This is the hub at the head end of an arm's upper link, which swings through 62.5 degrees about a fixed level pin of 30 mm. The link is a 50 mm square steel tube that meets the hub midway, at right angles to the pin. Two sealed ball bearings, 30 × 62 × 23.8 mm, sit in the hub's ends, and their outer rings turn with it under load. The head's walls stand 204 mm apart, with a 2 mm shim against each. Along the link the pin takes up to 17 kN. A neighbouring hub of 96 mm diameter has its axis 105 mm below this one. The production rate is 40 a year, and the arm works indoors.

The hub has to weld to the link and still hold two bearings in line, so it is turned from thick S355 tube, and its seats are bored after the weld has pulled. Its length of 200 mm fills the space between the shims, with a bearing flush in each end.

One seat is 0.04 mm under the ring's size and presses that bearing against its shoulder. The other is at size and 0.5 mm deeper, so its bearing can float and the pair isn't squeezed. Between them the bore drops to 56 mm, which makes 3 mm shoulders.

An outside of 76 mm leaves 7 mm of wall round the bearings and 19 mm to the hub below. In the middle, 8.5 kN × 88 mm on 30,400 mm³ gives 25 MPa.

CAD program (CadQuery, mm):

```python
"""Upper boss."""

import cadquery as cq

HEAD_IN = 102
LINK_BEARING = (30, 62, 23.8, 2)
BOSS_D = 76
SHIM_T = 2
BORE_GRIP = 0.04
BEARING_FLOAT = 0.5  # of each pivot's two ball bearings one floats in an H7 seat, so far off its shoulder
BOSS_SHOULDER = 3


def boss(d, half, bearing):
    """The bearing at +z is pressed against its shoulder; the other floats."""
    tight, free, waist = bearing[1] - BORE_GRIP, bearing[1], bearing[1] - 2 * BOSS_SHOULDER
    return (
        cq.Workplane("XY")
        .circle(d / 2)
        .circle(waist / 2)
        .extrude(half, both=True)
        .faces(">Z")
        .workplane(origin=(0, 0, 0))
        .hole(tight, bearing[2])
        .faces("<Z")
        .workplane(origin=(0, 0, 0))
        .hole(free, bearing[2] + BEARING_FLOAT)
        .faces("<Z or >Z")
        .edges()
        .chamfer(1)
    )


result = boss(BOSS_D, HEAD_IN - SHIM_T, LINK_BEARING)
```
